All lines from the control cabinet enter a welding robot through this part, which closes an opening 294 wide and 108 high in the back of its base, against a 1 mm gasket, to IP54. The base has twelve M5 threads: five each at heights 22.5 and 141.5 above the floor, at 0, ±90 and ±153 from the middle, and two at ±153, height 82. It must hold two size 16B connectors (cut-out 35 × 82, M4 screws 32 × 103 apart, levers 50 wide), an M25 insulated welding stud, two M12 gas fittings, an M12 grease outlet and an M16 user socket, and on its inside a battery pack (two M4, 70 apart), a 64 × 42 board on four standoffs 56 × 34 apart and an M4 earth lug; 500 a year, with fitters pulling at the plugs.

Laser cutting gives every opening in one pass and needs no tool, which suits 500 a year. I take mild steel, 4 mm thick, because the M4 threads are then cut straight into the plate with more than five turns, and the M4 screws need no nuts behind it. The outline, 318 × 131, covers the opening and its screws.

The connectors stand upright on one side, 64 apart, which leaves 14 between their levers for fingers. Welding stud, gas, user socket and grease outlet go on the other side, away from the signal contacts. The middle stays free outside, so battery and board fit behind it. Bulkhead holes are 0.5 over their threads. The standoffs' holes are reamed to 4.2 and the standoffs clinched in, so the board can be changed from inside without loose spacers. Powder coating follows, with the threads masked, and also a spot 12 across on the inner face round the earth lug's thread, as the lug must lie on bare steel to earth the plate.

The model, in build123d:

```python
"""Connector plate."""

import math
from collections import namedtuple
from build123d import *

ADD = Mode.ADD
CUT = Mode.SUBTRACT
CENTRE = [(0, 0)]


def grid(width, height, centre=(0, 0)):
    return [(centre[0] + u * width / 2, centre[1] + v * height / 2) for u, v in ((1, 1), (-1, 1), (-1, -1), (1, -1))]


def oblong(u0, v0, u1, v1, r):
    return [(u0, v0, r), (u1, v0, r), (u1, v1, r), (u0, v1, r)]


def shifted(points, centre):
    return [(u + centre[0], v + centre[1], *rest) for u, v, *rest in points]


STOCK = 3  # left on castings where they are machined
LEAD_IN = 0.5
PITCH = {3: 0.5, 4: 0.7, 5: 0.8, 6: 1, 8: 1.25, 10: 1.5, 12: 1.75, 16: 2}
CLEAR = {3: 3.4, 4: 4.5, 5: 5.5, 6: 6.6, 8: 9, 10: 11, 12: 13.5}
DRILL_POINT = 140
GASKET = 1
BOX_REAR = -310
CONNECTOR_PLATE, CONNECTOR_PLATE_THICK = oblong(-159, 16.5, 159, 147.5, 3), 4
MAIN_PLUGS, PLUG_CUTOUT, PLUG_SCREWS = [(58, 82), (122, 82)], oblong(-17.5, -41, 17.5, 41, 3), grid(32, 103)  # size 16B housings: encoders, then power
WELD_STUD, GAS_PORTS, USER_PORT, PORT_THREAD, USER_THREAD = [(-60, 82)], [(-90, 58), (-90, 106)], [(-124, 82)], 12, 16
GREASE_OUTLET_AT = [(-124, 44)]
BOARD_AT = (-5, 106)
BOARD_HOLES = grid(56, 34)
BATTERY_AT = (-5, 52)
BATTERY_SCREWS = [(-35, 0), (35, 0)]
PLATE_EARTH = (90, 40)
PLATE_SCREWS = [(y, z) for y in (-153, -90, 0, 90, 153) for z in (22.5, 141.5)] + [(-153, 82), (153, 82)]
WELD_THREAD = 25
UNIT = {"X": Vector(1, 0, 0), "Y": Vector(0, 1, 0), "Z": Vector(0, 0, 1)}


def way(side):
    return UNIT[side[1]] * (1 if side[0] == "+" else -1)


def point(axis, level, at):
    """Across X a place is (y, z), across Y it is (x, z), across Z it is (x, y)."""
    u, v = at
    return Vector(*{"X": (level, u, v), "Y": (u, level, v), "Z": (u, v, level)}[axis])


def across(axis, level):
    return {"X": Plane.YZ.offset(level), "Y": Plane.XZ.offset(-level), "Z": Plane.XY.offset(level)}[axis]


def spots(side, level, points=CENTRE, turn=0):
    """Places on a face, each with its z pointing to that side."""
    planes = (Plane(point(side[1], level, at), x_dir=UNIT["Y" if side[1] == "X" else "X"], z_dir=way(side)) for at in points)
    return [plane.location * Rot(0, 0, turn) for plane in planes]


def corner_wheels(corners, inset=0):
    """The circles that round a polygon given counter-clockwise as (u, v, radius); hollow corners get a negative radius."""
    wheels = []
    for before, (u, v, r), after in zip(corners[-1:] + corners[:-1], corners, corners[1:] + corners[:1]):
        a, b = Vector(u - before[0], v - before[1]).normalized(), Vector(after[0] - u, after[1] - v).normalized()
        bulge = math.copysign(1, a.cross(b).Z)
        radius = bulge * max(r - bulge * inset, 0.5) if r else 0
        reach = (inset + radius) / (1 + a.dot(b))
        wheels.append((u - (a.Y + b.Y) * reach, v + (a.X + b.X) * reach, radius))
    return wheels


def wheel_arcs(wheels):
    """Start, middle and end of each arc of a band laid counter-clockwise round circles."""
    normals = [math.atan2(b[1] - a[1], b[0] - a[0]) + math.asin((a[2] - b[2]) / math.dist(a[:2], b[:2])) - math.pi / 2 for a, b in zip(wheels, wheels[1:] + wheels[:1])]
    arcs = []
    for (u, v, r), start, end in zip(wheels, normals[-1:] + normals[:-1], normals):
        sweep = (end - start) % math.tau if r > 0 else -((start - end) % math.tau)
        arcs.append([(u + r * math.cos(start + sweep * t), v + r * math.sin(start + sweep * t)) for t in (0, 0.5, 1)])
    return arcs


def band(wheels, inset=0):
    """A face bounded by circles (u, v, radius) and the tangents between them."""
    arcs = wheel_arcs([(u, v, r - inset) for u, v, r in wheels])
    with BuildSketch() as sketch:
        with BuildLine():
            for arc, following in zip(arcs, arcs[1:] + arcs[:1]):
                if math.dist(arc[0], arc[1]) > 1e-4:
                    ThreePointArc(*arc)
                Line(arc[2], following[0])
        make_face()
    return sketch.sketch


def outline(corners, inset=0):
    """A polygon with rounded corners."""
    area = sum(a[0] * b[1] - a[1] * b[0] for a, b in zip(corners, corners[1:] + corners[:1]))
    corners = [(*corner, 0)[:3] for corner in corners]
    return band(corner_wheels(corners if area > 0 else corners[::-1], inset))


def discs(d, points=CENTRE, bore=0):
    with BuildSketch() as sketch:
        with Locations(*points):
            Circle(d / 2)
            if bore:
                Circle(bore / 2, mode=CUT)
    return sketch.sketch


def prism(sketch, axis, start, end, mode=ADD):
    extrude(across(axis, start) * sketch, amount=abs(end - start), dir=UNIT[axis] * math.copysign(1, end - start), mode=mode)


def spun(profile):
    """A solid about Z from a half section of (radius, height) or (radius, height, rounding)."""
    with BuildPart() as part:
        revolve(Plane.XZ * outline(profile), Axis.Z)
    return part.part


def revolved(profile, side="+Z", points=CENTRE, level=0, mode=ADD):
    body = spun(profile)
    with Locations(*spots(side, level, points)):
        add(body, mode=mode)


Faced = namedtuple("Faced", "side floor")
Pocket = namedtuple("Pocket", "side top floor corners")
Seat = namedtuple("Seat", "side top floor d at fit cored island", defaults=(CENTRE, False, False, 0))
Reamed = namedtuple("Reamed", "side top floor d at")
Tapped = namedtuple("Tapped", "side top depth m at through", defaults=(False,))


def drill_tip(d):
    return d / 2 / math.tan(math.radians(DRILL_POINT / 2))


def tap_drill(hole):
    """Diameter and full depth of the drill under a thread."""
    return round((hole.m - PITCH[hole.m]) * 10 + 0.01) / 10, hole.depth + 2 * PITCH[hole.m]


def hole_section(hole):
    if isinstance(hole, Tapped):
        d, depth = tap_drill(hole)
        below = [(0, -hole.depth)] if hole.through else [(d / 2, -hole.depth), (d / 2, -depth), (0, -depth - drill_tip(d))]
        return [(0, 0.5), (hole.m / 2, 0.5), (hole.m / 2, -hole.depth), *below]
    r, depth = hole.d / 2, abs(hole.top - hole.floor)
    if isinstance(hole, Seat):
        mouth = [(r + LEAD_IN, STOCK + 1), (r + LEAD_IN, 0), (r, -LEAD_IN)] if hole.fit else [(r, STOCK + 1)]
        return [(hole.island / 2, STOCK + 1), *mouth, (r, -depth), (hole.island / 2, -depth)]
    return [(0, 0.5), (r, 0.5), (r, -depth), (0, -depth - drill_tip(hole.d))]


def machine(features):
    """Cuts a table of machined features into the part that is being built: faces and seats first, then the holes."""
    holes = []
    for feature in features:
        axis, out = feature.side[1], 1 if feature.side[0] == "+" else -1
        if isinstance(feature, Faced):
            prism(outline(oblong(-1500, -1500, 1500, 1500, 0)), axis, feature.floor, feature.floor + out * 20, CUT)
        elif isinstance(feature, Pocket):
            prism(outline(feature.corners), axis, feature.floor, feature.top + out * (STOCK + 1), CUT)
        elif isinstance(feature, Seat):
            revolved(hole_section(feature), feature.side, feature.at, feature.top, CUT)
        else:
            holes += placed(spun(hole_section(feature)), spots(feature.side, feature.top, feature.at))
    if holes:
        add(holes, mode=CUT)


def placed(piece, places, frame=Location()):
    return [frame * place * piece for place in places]


def blank(shape, *openings):
    """A flat outline less its openings."""
    with BuildSketch() as sketch:
        add(shape)
        for opening in openings:
            add(opening, mode=CUT)
    return sketch.sketch


PLATE_INNER = BOX_REAR - GASKET
PLATE_OUTER = PLATE_INNER - CONNECTOR_PLATE_THICK
MAIN_PLUG_SCREWS = [at for centre in MAIN_PLUGS for at in shifted(PLUG_SCREWS, centre)]
STANDOFFS, STANDOFF_D = shifted(BOARD_HOLES, BOARD_AT), 4.2
CONNECTOR_PLATE_CUTS = [Tapped("+X", PLATE_INNER, CONNECTOR_PLATE_THICK, 4, [*MAIN_PLUG_SCREWS, *shifted(BATTERY_SCREWS, BATTERY_AT), PLATE_EARTH], True),
                        Reamed("+X", PLATE_INNER, PLATE_OUTER - 1, STANDOFF_D, STANDOFFS)]


def connector_plate_blank():
    return blank(outline(CONNECTOR_PLATE), discs(CLEAR[5], PLATE_SCREWS), *(outline(shifted(PLUG_CUTOUT, at)) for at in MAIN_PLUGS),
                 discs(WELD_THREAD + 0.5, WELD_STUD), discs(PORT_THREAD + 0.5, GAS_PORTS + GREASE_OUTLET_AT), discs(USER_THREAD + 0.5, USER_PORT))


sketch = connector_plate_blank()
axis = "X"
start = PLATE_OUTER
thickness = CONNECTOR_PLATE_THICK
cuts = CONNECTOR_PLATE_CUTS

with BuildPart() as part:
    prism(sketch, axis, start, start + thickness)
    machine(cuts)

result = part.part
```
